Two service openings in a cleaning robot's rear wall need one cover that a hand can pull off.

Datum: the wall's outer face, mid-width, with z = 0 on the line of the fixings. The openings lie within x = ±160 and z = -62 to 58. Three round posts of 22 mm diameter, with magnets at their feet, stand at x = 0 and ±180, z = 0. The cover is bonded to their ends, 11.85 mm off the wall. Each magnet holds with 40 N.

A distance sensor looks out at x = -70, z = 0 through an oval rim that needs an opening of 52 × 29 mm.

Room: a panel ends at z = -73 below, handle feet start at z = 73 above, and the wall ends at x = ±225. A hose passes 16 mm off the wall at x = -125, and another 22 mm off at x = 134; both are flexible. Splashes, cleaning cloths, knocks. 300 a year.

The cover is a shallow tray, 444 × 136 mm at its rim. For 300 a year I form it from ABS sheet in a hollow tool, so the outer face takes the tool's finish. An injection mould of this size wouldn't pay.

The depth follows from the neighbours. With 0.15 mm of glue the inner face lies 12 mm off the wall, and 3 mm of material bring the outside to 15 mm, just clear of the hose at 16.

The sides slope inward by 0.58 mm for each millimetre of depth, about 30 degrees. The part leaves the tool easily, and the sheet thins less at the corners. But fingers find no hold: they slip off such a slope unless their friction exceeds 0.58, and they can't get behind the rim. The three magnets hold with 120 N. Pulled at z = -45, so that it tips about its upper rim at z = 66, the cover comes off with 120 × 66 / 111 = 71 N. So a pull loop of 20 mm webbing sits there, at x = 0, held through a 5.5 mm hole in the face by an M5 × 16 screw with a nut and wide washers. The screw's head is outside: past a 1.2 mm washer, two layers of 1.5 mm webbing and the 3 mm face, its end reaches 8.8 mm into the 12 mm before the wall. Corner radii run from 22 mm at the rim to about 13 at the face.

The rim is trimmed level, 0.15 mm off the wall, so the magnets seat before the plastic does. The 52 × 29 mm port is routed afterwards, and the loop's hole drilled.

The model, in build123d, with the hole for the pull loop:

```python
"""Rear cover. Drawn in the robot's axes: the wall's outer face lies at y = 223 and the line of the fixings at z = 540; y points to the rear, z up."""

import math
from build123d import *

WALL = 3
BOND = 0.15
FRAME_X = 225
FRAME_REAR = 223
PORT = (52, 29)
PANEL_X = 254
PANEL_T = 2.5
SCOOP_X = 240
MAGNET_T = 3
BLOCK_H, PANEL_BLOCK_H = [x - BOND - FRAME_X - MAGNET_T for x in (SCOOP_X - WALL, PANEL_X - PANEL_T)]
REAR_COVER_Z = (470, 606)
FLUTE_X = 70
REAR_PORT = (-FLUTE_X, 540)
PULL_AT, PULL_HOLE = (0, 495), 5.5  # for the M5 screw of the pull loop


def sin(a):
    return math.sin(math.radians(a))


def tan(a):
    return math.tan(math.radians(a))


def across(y):
    """The upright plane at y, sketched in x and z. It looks forward."""
    return Plane.XZ.offset(-y)


def room(x0, x1, y0, y1, z0, z1):
    return Solid.make_box(x1 - x0, y1 - y0, z1 - z0, Plane((x0, y0, z0)))


def outline(points, radius=0, plane=Plane.XY):
    """A closed outline with rounded corners; a point may carry a radius of its own."""
    corners, edges = [], []
    for a, b, c in zip(points[-1:] + points, points, points[1:] + points[:1]):
        r, here = b[2] if len(b) > 2 else radius, Vector(*b[:2])
        u, v = [(Vector(*p[:2]) - here).normalized() for p in (a, c)]
        half = u.get_angle(v) / 2
        corners.append([here + u * (r / tan(half)), here + (u + v).normalized() * (r / sin(half) - r), here + v * (r / tan(half))] if r else [here])
    for this, following in zip(corners, corners[1:] + corners[:1]):
        if len(this) > 1:
            edges.append(Edge.make_three_point_arc(*this))
        edges.append(Edge.make_line(this[-1], following[0]))
    return plane * Wire(edges)


def oblong(x0, x1, y0, y1):
    return [(x0, y0), (x1, y0), (x1, y1), (x0, y1)]


def inset(points, by):
    """The counter-clockwise polygon with every side moved in."""
    out = []
    for a, b, c in zip(points[-1:] + points, points, points[1:] + points[:1]):
        u, v = (Vector(*b) - Vector(*a)).normalized(), (Vector(*c) - Vector(*b)).normalized()
        out.append((b[0] - (u.Y + v.Y) * by / (1 + u.dot(v)), b[1] + (u.X + v.X) * by / (1 + u.dot(v))))
    return out


def ruled(*wires):
    return Solid.make_loft(list(wires), ruled=True)


REAR_COVER_Y = FRAME_REAR + MAGNET_T + BLOCK_H + BOND + WALL


def rear_cover_body(wall=0):
    rim = oblong(-FRAME_X + 3, FRAME_X - 3, *REAR_COVER_Z)
    return ruled(*[outline(inset(rim, wall * 1.16 + 0.58 * (y - FRAME_REAR)), 22 - wall - 0.58 * (y - FRAME_REAR), across(y)) for y in (FRAME_REAR - 12, REAR_COVER_Y - wall)])


skin, hollow = rear_cover_body() & room(-300, 300, FRAME_REAR + BOND, 300, 400, 700), rear_cover_body(WALL)
with BuildPart() as p:
    add(skin)
    add(hollow, mode=Mode.SUBTRACT)
    with BuildSketch(across(REAR_COVER_Y)):
        with Locations(REAR_PORT):
            SlotOverall(*PORT)
        with Locations(PULL_AT):
            Circle(PULL_HOLE / 2)
    extrude(amount=WALL, mode=Mode.SUBTRACT)

result = p.part
```
